At the front of a drone's spray lance this piece holds a bought fan tip: M5 thread 5 mm long, with a sealant coat that seals it in its tapped hole, hexagon 6 mm across. It carries 5.9 L/min and must hold 60 bar.

It screws into an aluminium end piece. From that piece's flat front face, about 15 mm across, a smooth 10.8 mm bore goes 3.7 mm deep; its first 1.1 mm is a 20° lead-in. M10 x 1 follows down to 14.5 mm. An 8 x 1.5 mm O-ring seals in the smooth bore and must lie beyond the lead-in. Tightening torque is 8 N m.

Nothing limits the length in front, but mass out there bends the lance. Tips wear and are changed often, outdoors, with small spanners. We build 100 a year.

Tips are screwed in and out often, and soft threads would wear, so I choose stainless 303. It is turned, drilled and threaded from bar, then passivated.

The tail is 12.5 mm long and leaves 2 mm under its end, so the collar seats first. Just behind the collar a neck, 10.7 mm across and 1.5 long, keeps the O-ring below the lead-in. On a cone the pressure would push it outward. The ring sits in the thread's relief, 8.4 mm across and 2 wide. That leaves 1.2 mm for a cord stretched to about 1.47, or 18% squeeze.

The 15 mm collar has flats 13 mm across for the spanner. In front of it the body drops to 9 mm and tapers to 7.2, which saves mass and still leaves 1.1 mm outside the M5 thread. Water moves through the 4 mm way at 7.8 m/s, slow beside the jet, so little pressure is lost.

CAD program (CadQuery, mm):

```python
"""Nozzle."""

import math
import cadquery as cq

PITCH = {3: 0.5, 4: 0.7, 5: 0.8, 6: 1, 10: 1, 14: 1, 18: 1, 20: 1.5, 22: 1.5}  # ISO metric; fine from M10 up
RELIEF_W = 2  # behind a thread of pitch 1
RELIEF_DEPTH = 0.8
NOZZLE_NECK = (10.7, 1.5)  # behind the collar, it keeps the O-ring below the gland's lead-in
NOZZLE_GROOVE = (-NOZZLE_NECK[1] - RELIEF_W, -NOZZLE_NECK[1])  # the thread's relief, which carries the O-ring
TAIL_L = NOZZLE_NECK[1] + 11  # with the nozzle's M10 x 1
NOZZLE_L = 36
NOZZLE_WAY = 4
NOZZLE_COLLAR = 15
NOZZLE_AF = 13
TIP = (5, 5, 6, 4)  # the fan tip's thread, its length, the hexagon, its height
NOZZLE = [(4.3, -TAIL_L), (5, 0.7 - TAIL_L), (5, NOZZLE_GROOVE[0]), *[(5 - RELIEF_DEPTH, z) for z in NOZZLE_GROOVE], (NOZZLE_NECK[0] / 2, NOZZLE_GROOVE[1]), (NOZZLE_NECK[0] / 2, 0),
          (NOZZLE_COLLAR / 2, 0), (NOZZLE_COLLAR / 2, 5), (4.5, 6), (4.5, 18), (3.6, NOZZLE_L)]  # M10 x 1, groove, neck, collar, cone
TAP_RUNOUT = 2  # pitches of core hole under a blind thread


def spin(profile):
    """Revolves (radius, height) about Z."""
    return cq.Workplane("XZ").polyline(profile).close().revolve(360, (0, 0, 0), (0, 1, 0))


def tapped(d, depth, top):
    """A blind tapped hole down from the given height, with its core hole and the drill's point."""
    core = d - PITCH[d]
    deep = depth + TAP_RUNOUT * PITCH[d]
    point = deep + core / 2 * math.tan(math.radians(20))
    return spin([(0, top), (d / 2, top), (d / 2, top - depth), (core / 2, top - depth), (core / 2, top - deep), (0, top - point)])


# Two spanner flats on the collar
flats = cq.Workplane("XY").box(NOZZLE_AF, 2 * NOZZLE_COLLAR, 4 * NOZZLE_L)

result = (
    spin([(0, -TAIL_L), *NOZZLE, (0, NOZZLE_L)])
    .intersect(flats)
    .faces("<Z").workplane(origin=(0, 0, -TAIL_L)).hole(NOZZLE_WAY)
    .cut(tapped(TIP[0], TIP[1] + 2, NOZZLE_L))
)
```
